Design the pinion that drives the output gear of a model-car servo. Heights are from its lower end, which rests on another gear.

- Mate: 33 teeth, module 0.5, 20°, shift −0.4, hardened steel, at 11.0 mm centres, from z −0.3 to 3.7. Reduction 3:1.
- It turns on a fixed, hardened 2 mm pin (m6), in grease, at up to about 390 rpm.
- A steel wheel 2 mm thick, from z 4.1 to 6.1, drives it. The wheel's hole can be cut to suit, but the two must join without adhesive and run true.
- A brass thrust face lies above at z 6.4. The pinion, not the wheel, must touch it.
- The output gear drops in first, and this one slides into mesh from above.
- 0.5 N m at stall, in both directions. 20,000 a year.

At stall the teeth carry up to 500 / 2.75 = 182 N, so the pinion is 16MnCr5, hobbed and case-hardened. The ratio gives 11 teeth. A +0.4 shift matches the wheel's −0.4 at standard centres and keeps the roots free of undercut.

The same teeth also drive the pinion. Over the top 2.1 mm their tips are turned from 6.9 down to 5.9 mm. The wheel, with a hole of the same tooth form, is pressed over these stubs against the shoulder at 4.1 mm. A short cone leads them in.

A length of 6.2 mm stands 0.1 mm out of the wheel, to take the thrust, and leaves 0.2 mm of end play.

The bore is reamed to 2.03 mm for a running fit on the pin, with 1.3 mm of steel below the roots. The lower tooth ends are chamfered 0.2 mm to slide into mesh.

CAD program (CadQuery, mm):

```python
"""Third pinion, drawn upside down: z = 0 is its upper end, where the wheel sits, and z = 6.2 the lower end from which the brief measures."""

from math import acos, cos, degrees, pi, radians, sin, tan
import cadquery as cq


class Gear:
    def __init__(self, module, teeth, shift, pressure_angle=20, backlash=0.02):
        self.module = module
        self.teeth = teeth
        self.shift = shift
        self.pressure_angle = pressure_angle
        self.backlash = backlash


SHIFT = 0.4
THIRD_PINION = Gear(0.5, 11, SHIFT)


def pitch_r(gear):
    return gear.module * gear.teeth / 2


def tip_r(gear):
    return pitch_r(gear) + gear.module * (1 + gear.shift)


def root_r(gear):
    return tip_r(gear) - 2.25 * gear.module


PINION_BORE, BORE_MOUTH, TOOTH_END, EDGE_BREAK = 2.03, 0.2, 0.2, 0.1
ROOT_RELIEF = 0.25  # in modules: by so much the wheel's hole stands off the pinion's root circle, clear of the root fillets
THIRD_FACE, THIRD_SEAT_D, THIRD_PINION_L = 2, 5.9, 6.1
SEAT_PROUD = 0.1  # a pinion's end stands out of its wheel and takes the thrust


def polar(r, angle):
    return r * cos(radians(angle)), r * sin(radians(angle))


def half_tooth(gear, r):
    """Half the angle that a tooth covers at radius r; flanks are radial under the base circle."""
    alpha = radians(gear.pressure_angle)
    base = pitch_r(gear) * cos(alpha)
    thickness = gear.module * (pi / 2 + 2 * gear.shift * tan(alpha)) - gear.backlash
    roll = acos(base / max(r, base))
    return degrees(thickness / (2 * pitch_r(gear)) + tan(alpha) - alpha - tan(roll) + roll)


def teeth(gear):
    """Involute outline with a tooth on +X."""
    top, root, step = tip_r(gear), root_r(gear), 360 / gear.teeth
    foot = pitch_r(gear) * cos(radians(gear.pressure_angle))
    middle = (foot + top) / 2

    def flank(r, side, turn):
        return polar(r, turn + side * half_tooth(gear, r))

    outline = cq.Workplane("XY").moveTo(*flank(root, -1, 0))
    for k in range(gear.teeth):
        turn = k * step
        outline = (
            outline.lineTo(*flank(foot, -1, turn))
            .threePointArc(flank(middle, -1, turn), flank(top, -1, turn))
            .threePointArc(polar(top, turn), flank(top, 1, turn))
            .threePointArc(flank(middle, 1, turn), flank(foot, 1, turn))
            .lineTo(*flank(root, 1, turn))
            .threePointArc(polar(root, turn + step / 2), flank(root, -1, turn + step))
        )
    return outline.close()


def stub_cone(gear, seat_d):
    """Length of the cone that leads the stub teeth into their wheel, from just inside its hole."""
    return seat_d / 2 - root_r(gear) - ROOT_RELIEF * gear.module + EDGE_BREAK / 2


gear = THIRD_PINION
length = THIRD_PINION_L + SEAT_PROUD
seat_d = THIRD_SEAT_D
seat_l = THIRD_FACE + SEAT_PROUD

bore, cone = PINION_BORE / 2, stub_cone(gear, seat_d)
pinion = (
    cq.Workplane("XZ")
    .polyline([
        (bore + BORE_MOUTH, 0),
        (seat_d / 2 - cone, 0),
        (seat_d / 2, cone),
        (seat_d / 2, seat_l),
        (tip_r(gear), seat_l),
        (tip_r(gear), length - TOOTH_END),
        (tip_r(gear) - TOOTH_END, length),
        (bore + BORE_MOUTH, length),
        (bore, length - BORE_MOUTH),
        (bore, BORE_MOUTH),
    ])
    .close()
    .revolve(360, (0, 0, 0), (0, 1, 0))
    .intersect(teeth(gear).extrude(length))
)

result = pinion
```
